A robot vacuum's front caster swivels freely under the chassis, and I need the upright shaft that joins the two. Take the lower face of the chassis boss as datum. The boss is 15 mm high and 8.8 across; its bore tapers from 4.4 mm at the top to 4.13 at the datum. The caster fork's top face runs 0.1 mm below the datum. Its blind hole ends 11.5 below the datum: about 4.1 wide at first, then 3.54 and straight from 3.7 down.

The shaft goes in from above and must keep the fork from dropping when the robot is lifted. The fork's own face carries the weight. A threshold can push the caster sideways with 35 N, 26 mm below the datum. Household dust and damp; 100,000 a year.

The shaft has to pass the chassis bore, grip the fork and turn in the boss, so it gets two diameters. The upper part is 4 mm, with 0.13 mm of play at the narrow end of the bore. The lower 9.8 mm is a 3.6 nose, which drops through the bore without scraping it and presses into the 3.54 hole with 0.06 of interference.

A head 7 across and 1.5 thick sits on top of the boss. The length under it is 25 mm: 15 for the boss, 0.2 of gap under the head and 9.8 for the nose, which stops short of the hole's bottom.

The sideways push bends the nose where it enters the fork: 35 × 26 = 910 N mm over a section modulus of 4.6 mm³, about 200 MPa. That calls for steel. Cold heading forms head and step from C10C wire without chips, which suits 100,000 a year. Small chamfers at tip and shoulder lead it in. Bare C10C would rust in the damp and rub in the boss, so the shaft is nickel-plated; its diameters hold after plating.

CAD program (build123d, mm):

```python
"""Caster stem. z = 0 is the underside of its head, 15.2 above the lower face of the chassis boss."""

from build123d import *

STEM_D = 4
STEM_L = 25
STEM_NOSE_D = 3.6
STEM_NOSE_L = 9.8


def outline(points, r=0):
    """A polygon with corners of radius r; a point's third number rounds that corner alone."""
    turn = sum(a[0] * b[1] - a[1] * b[0] for a, b in zip(points, points[1:] + points[:1]))
    with BuildSketch() as sketch:
        Polygon(*[point[:2] for point in (points if turn > 0 else points[::-1])], align=None)
        if r:
            fillet(sketch.vertices(), r)
        for x, y, radius in (point for point in points if len(point) == 3):
            fillet(sketch.vertices().sort_by_distance((x, y, 0))[0], radius)
    return sketch.sketch


def turned(profile, at=(0, 0)):
    """A profile of (r, z) points revolved about an upright axis. Its seam lies at the rear."""
    return revolve(Plane.YZ * outline(profile), Axis.Z, mode=Mode.PRIVATE).moved(Pos(*at))


STEM_PROFILE = [(0, -STEM_L), (STEM_NOSE_D / 2 - 0.4, -STEM_L), (STEM_NOSE_D / 2, 0.6 - STEM_L), (STEM_NOSE_D / 2, STEM_NOSE_L - STEM_L), (STEM_D / 2, STEM_NOSE_L + 0.4 - STEM_L),
                (STEM_D / 2, 0), (3.5, 0), (3.5, 1.1), (3.1, 1.5), (0, 1.5)]

with BuildPart() as stem:
    add(turned(STEM_PROFILE))

result = stem.part
```
